This part sits in a robot fork's cheek, supports one side of the wrist and houses a small drive shaft on the same axis. From the cheek's outer face, outward positive: the cheek is 8 mm thick with a 58 mm hole and six M4 threads on a 72 circle. The wrist's bearing, 50 bore and 7 wide, lies from -17 to -10 and carries up to about 250 N. Its inner ring is bonded to this part with medium-strength retaining compound. The 8 mm shaft has two 8 x 16 x 5 bearings with a 12 mm spacer, starting at -1.6.

Inside them sits a mitre gear, 27 mm across, fixed by a 3 x 16 cross pin at -5.8 that is driven in once the gear is in place. Outside, a cup-shaped pulley with a 30 mm bore turns round the housing, and its belt pulls 110 N at 14.5. The gear's mesh is set with a nominal 0.5 mm shim on the cheek. Its mate sits in the wrist, on an axis that crosses this one at -23.6, and swings round with the wrist; the mate's 16 mm hub comes up to -15.6 and reaches 21.5 mm from the part's axis. Yearly need: 300, and the part must come out for service.

Wrist bearing, cheek and shaft share one axis, so one turned piece of C45 holds them all. A 49.98 journal takes the wrist's bearing and is ground. It runs 0.5 past the bearing, which can find its own place before the compound sets. A 57.96 spigot centres in the cheek, and an 82 mm flange, 3.5 thick, bears on the shim.

Outside the flange a 26 mm sleeve reaches into the pulley's cup with 2 mm of air round it. That puts the belt's plane between the two shaft bearings, whose middles lie at 0.9 and 17.9, so the belt doesn't pull on an overhung end.

A 44 mm room clears the mitre gear and, by 0.5 mm, the hub of its mate. Two 4 mm cross ways in line let the fitter drive the pin in, or out again with a drift. Two M4 threads in the flange take jacking screws that draw the whole unit out. They break the compound's bond through the balls of the wrist's bearing, which can dent its races, so that bearing is renewed each time.

The part in build123d (millimetres):

```python
"""J6 cartridge."""

import math
from dataclasses import dataclass, replace
from build123d import *

SHOULDER_OFFSET = 190  # J1 to J2, forward
SHOULDER_HEIGHT = 450
ARM_LENGTH = 760  # J2 to J3
ELBOW_OFFSET = 205  # J3 to the J4 line
FOREARM_LENGTH = 1060  # J3 to the wrist centre, along J4
ARM_LEAN = 6  # J2, forward of plumb
FOREARM_DIP = 25  # J3, below square
FORK_ROLL = 30  # J4, near cheek up
WRIST_BEND = 118  # J5, down from straight
ARM = Pos(-SHOULDER_OFFSET, 0, SHOULDER_HEIGHT) * Rot(0, -ARM_LEAN, 0)
ELBOW = ARM * Pos(0, 0, ARM_LENGTH) * Rot(0, -FOREARM_DIP, 0)
FORK = ELBOW * Pos(-FOREARM_LENGTH, 0, ELBOW_OFFSET) * Rot(-FORK_ROLL, 0, 0)
WRIST = FORK * Rot(0, -WRIST_BEND, 0)
LEAD = 0.5  # lead-in chamfer of seats and spigots
FIT = 0.04  # play of a spigot in its H7 seat, taken off the spigot
RING_GRIP = 0.015  # interference of a bearing's ring in its N7 seat or on its k5 journal
STOCK = 3  # machining stock on castings
DRILL_POINT = 140
SLIP = 0.02  # play of a bearing's ring that slides into place
PITCH = {3: 0.5, 4: 0.7, 5: 0.8, 6: 1, 8: 1.25, 10: 1.5, 12: 1.75, 16: 2}
TAP_DRILL = {3: 2.5, 4: 3.3, 5: 4.2, 6: 5, 8: 6.8, 10: 8.5, 12: 10.2, 16: 14}
CLEARANCE = {3: 3.4, 4: 4.5, 5: 5.5, 6: 6.6, 8: 9, 10: 11, 12: 13.5, 16: 18}
COUNTERBORE = {3: 6.5, 4: 8, 5: 10, 6: 11, 8: 15, 10: 18, 12: 20, 16: 26}
ADD, CUT = Mode.ADD, Mode.SUBTRACT
ORIGIN = Location()


def facing(way, x=0, y=0, z=0):
    """A place at x, y, z whose z axis looks along way."""
    across, out = {"+x": ((0, 1, 0), (1, 0, 0)), "-x": ((0, -1, 0), (-1, 0, 0)), "+y": ((1, 0, 0), (0, 1, 0)), "-y": ((1, 0, 0), (0, -1, 0)), "+z": ((1, 0, 0), (0, 0, 1)), "-z": ((1, 0, 0), (0, 0, -1))}[way]
    return Plane((x, y, z), x_dir=across, z_dir=out).location


def up(z):
    return Pos(0, 0, z)


def polar(radius, angle):
    return radius * math.cos(math.radians(angle)), radius * math.sin(math.radians(angle))


def circle_of(pcd, count, start=0):
    return tuple(polar(pcd / 2, start + 360 * k / count) for k in range(count))


def inset(corners, by):
    """The outline (x, y, corner radius) moved inward."""
    points = [Vector(c[0], c[1]) for c in corners]
    sense = math.copysign(1, sum(a.cross(b).Z for a, b in zip(points, points[1:] + points[:1])))
    moved = []
    for before, here, after, corner in zip(points[-1:] + points, points, points[1:] + points[:1], corners):
        a, b = (here - before).normalized(), (after - here).normalized()
        place = here + Vector(-a.Y - b.Y, a.X + b.X) * (sense * by / (1 + a.dot(b)))
        moved.append((place.X, place.Y, max(corner[2] - by * math.copysign(1, sense * a.cross(b).Z), 2) if corner[2] else 0))
    return tuple(moved)


def outline(corners):
    """The face inside a row of corners (x, y) or (x, y, radius)."""
    points, runs = [Vector(c[0], c[1]) for c in corners], []
    for before, here, after, corner in zip(points[-1:] + points, points, points[1:] + points[:1], corners):
        radius = corner[2] if len(corner) > 2 else 0
        a, b = (before - here).normalized(), (after - here).normalized()
        half = math.acos(max(-1, min(1, a.dot(b)))) / 2
        runs.append((here + a * (radius / math.tan(half)), here + (a + b).normalized() * (radius / math.sin(half) - radius), here + b * (radius / math.tan(half))) if radius else (here,))
    edges = []
    for run, following in zip(runs, runs[1:] + runs[:1]):
        if len(run) == 3:
            edges.append(Edge.make_three_point_arc(*run))
        if (following[0] - run[-1]).length > 1e-6:
            edges.append(Edge.make_line(run[-1], following[0]))
    face = Face(Wire(edges))
    return face if face.normal_at().Z > 0 else -face


@dataclass(frozen=True)
class Bolts:
    """A group of cap screws. They go into the tapped face at z = 0 of at, and their heads bear at z = grip."""
    size: int
    length: int
    grip: float
    points: tuple
    at: Location = ORIGIN
    through: float = 0  # thickness of a piece that is tapped right through
    deep: float = 0  # thread depth, where a standard sets it

    @property
    def pitch(self):
        return PITCH[self.size]

    @property
    def depth(self):
        return self.through or self.deep or math.ceil(self.length - self.grip + 1.5 * self.pitch)

    @property
    def drilled(self):
        return self.through or self.depth + math.ceil(2.5 * self.pitch)

    @property
    def mouths(self):
        return [self.at * Pos(x, y) for x, y in self.points]

    @property
    def heads(self):
        return [mouth * up(self.grip) for mouth in self.mouths]

    @property
    def threads(self):
        return [{"male": False, "d": self.size, "pitch": self.pitch, "from": list(m.position), "to": list((m * up(-self.depth)).position)} for m in self.mouths]

    def on(self, place):
        return replace(self, at=place * self.at)

    def seen_from(self, place):
        return self.on(place.inverse())


@dataclass(frozen=True)
class Seat:
    """A round machined recess, depth into the face at z = 0 of at."""
    at: Location
    d: float
    depth: float
    lead: float = LEAD


@dataclass(frozen=True)
class Land:
    """A flat machined face at z = 0 of at: all that stands within corners, up to height, is milled away."""
    at: Location
    corners: tuple
    height: float = 2 * STOCK


@dataclass(frozen=True)
class Round:
    """A turned piece about z: outside and inside are rows of (diameter, z where it ends), from z = start."""
    start: float
    outside: tuple
    inside: tuple = ()
    lead: float = LEAD
    cone: tuple = ()  # lead-in for a seal's lip, outside: z of the edge, diameter there, length

    def flank(self, steps, sign):
        """Points (radius, z) along the outside (sign 1) or the bore (-1), with each sharp edge chamfered."""
        points, z0 = [], self.start
        for k, (d, z1) in enumerate(steps):
            drops = [sign * (d - steps[j][0]) / 2 if 0 <= j < len(steps) else math.inf for j in (k - 1, k + 1)]
            first, last = (self.lead if drop > 1.5 * self.lead else 0 for drop in drops)
            for z, way, lead in ((z0, 1, first), (z1, -1, last)):
                small, length = self.cone[1:] if lead and sign > 0 and self.cone[:1] == (z,) else (d - 2 * sign * lead, lead)
                points += [(small / 2, z), (d / 2, z + way * length)][::way] if lead else [(d / 2, z)]
            z0 = z1
        return points

    @property
    def end(self):
        return self.outside[-1][1]

    @property
    def profile(self):
        return self.flank(self.outside, 1) + (self.flank(self.inside, -1)[::-1] if self.inside else [(0, self.end), (0, self.start)])


def pad(at, corners, height, draft=0, mode=ADD):
    """Extrudes an outline along z of at; with draft it narrows as it goes."""
    if draft:
        loft([at * outline(corners), at * up(height) * outline(inset(corners, abs(height) * math.tan(math.radians(draft))))], ruled=True, mode=mode)
    else:
        extrude(at * outline(corners), amount=height, dir=Plane(at).z_dir, mode=mode)


def spun(at, corners, mode=ADD):
    """Revolves an outline of (radius, z) about z of at."""
    revolve(at * Plane.XZ.location * outline(corners), Axis(at.position, Plane(at).z_dir), mode=mode)


def holes(places, d, depth):
    with Locations(*places):
        Cylinder(d / 2, depth, align=(Align.CENTER, Align.CENTER, Align.MAX), mode=CUT)


def tapped(*groups):
    for bolts in groups:
        major, minor = bolts.size / 2, TAP_DRILL[bolts.size] / 2
        point = minor / math.tan(math.radians(DRILL_POINT / 2))
        below = [(0, -bolts.depth)] if bolts.through else [(minor, -bolts.depth), (minor, -bolts.drilled), (0, -bolts.drilled - point)]
        hole = Solid.revolve(Plane.XZ.location * outline([(0, 0), (major, 0), (major, -bolts.depth), *below]), 360, Axis.Z)
        add([hole.moved(mouth) for mouth in bolts.mouths], mode=CUT)


def cleared(bolts, sunk=0, below=0):
    """Clearance holes under the heads, with counterbores that are sunk deep."""
    holes(bolts.heads, CLEARANCE[bolts.size], bolts.grip + below)
    if sunk:
        holes([head * up(sunk) for head in bolts.heads], COUNTERBORE[bolts.size], sunk)


def machined(*cuts):
    for cut in cuts:
        if isinstance(cut, Land):
            pad(cut.at, cut.corners, cut.height, mode=CUT)
        else:
            r = cut.d / 2
            mouth = [(r + cut.lead, 0), (r, -cut.lead)] if cut.lead else [(r, 0)]
            spun(cut.at, [(0, 0), *mouth, (r, -cut.depth), (0, -cut.depth)], CUT)


def turned(shape, at=ORIGIN, mode=ADD):
    spun(at, shape.profile, mode)


CHEEK_IN = 54
CHEEK_SEAT = 62


def on_cheek(side, x=0, z=0, way=0, y=CHEEK_SEAT):
    """A place on a cheek (side -1 near, 1 far) that looks outward, with its x axis raised by way."""
    return Pos(x, side * y, z) * Rot(0, -way, 0) * (facing("-y") if side < 0 else facing("+y"))


CAP_D, CAP_SEAT = 82, 58  # the cartridge's flange, and its seat in the cheek
CAP_BOLTS = Bolts(4, 12, 4, circle_of(72, 6), through=CHEEK_SEAT - CHEEK_IN)
EAR_OUT = 52
J6_MODULE = 0.8
RING_TEETH = 83
J6_PINION_TEETH = 13
J6_PINION_Y = J6_MODULE * (RING_TEETH + J6_PINION_TEETH) / 2
SMALL_BEARING = (8, 16, 5)  # 688
SMALL_SEAT = SMALL_BEARING[1] - RING_GRIP
SUPPORT_BEARING = (50, 65, 7)
SPACER_LENGTH = 12
MITRE_BACK = 22  # from the apex of the mitre gears to their backs


def turn_of(place, frame):
    """The angle of one place's x axis in another."""
    seen = frame.inverse() * place
    way = (seen * Pos(1, 0)).position - seen.position
    return math.degrees(math.atan2(way.Y, way.X))


BEARING_STOP = 14
BEARING_PITCH = SMALL_BEARING[2] + SPACER_LENGTH
MITRE_TEETH = 20
MITRE_PIN_AT = 17.8
CROSS_AT = WRIST * facing("+y", y=J6_PINION_Y) * Rot(0, 0, 180 + 180 / MITRE_TEETH)
SHOULDER_GAP = 0.5  # the J5 reducer locates the wrist, so the support bearing slides to its own place on the cartridge
SHIM = 0.5  # under the cartridge's flange; the fitter laps it to suit
CARTRIDGE_SEAT = J6_PINION_Y + MITRE_BACK - CHEEK_SEAT
CARTRIDGE_END = CARTRIDGE_SEAT + BEARING_PITCH + SMALL_BEARING[2]
CARTRIDGE = Round(EAR_OUT - SUPPORT_BEARING[2] - CHEEK_SEAT, ((SUPPORT_BEARING[0] - SLIP, EAR_OUT - CHEEK_SEAT + SHOULDER_GAP), (54, CHEEK_IN - CHEEK_SEAT - 0.8), (CAP_SEAT - FIT, SHIM), (CAP_D, CAP_BOLTS.grip), (26, CARTRIDGE_END)), ((44, CARTRIDGE_SEAT), (SMALL_SEAT, CARTRIDGE_SEAT + SMALL_BEARING[2]), (BEARING_STOP, CARTRIDGE_SEAT + BEARING_PITCH), (SMALL_SEAT, CARTRIDGE_END)), 0.3)
PIN_WAYS = [Seat(Rot(0, 0, round(turn_of(CROSS_AT, FORK * on_cheek(1))) + turn) * facing("+x", CAP_SEAT / 2, 0, J6_PINION_Y + MITRE_PIN_AT - CHEEK_SEAT), 4, 10, 0) for turn in (0, 180)]  # for the mitre gear's pin, and a drift
JACK_HOLES = Bolts(4, 0, 0, circle_of(72, 2, 90), up(CAP_BOLTS.grip), through=CAP_BOLTS.grip - SHIM)  # two screws draw the cartridge out

with BuildPart() as cartridge:
    turned(CARTRIDGE)
    cleared(CAP_BOLTS)
    machined(*PIN_WAYS)
    tapped(JACK_HOLES)

result = cartridge.part
```
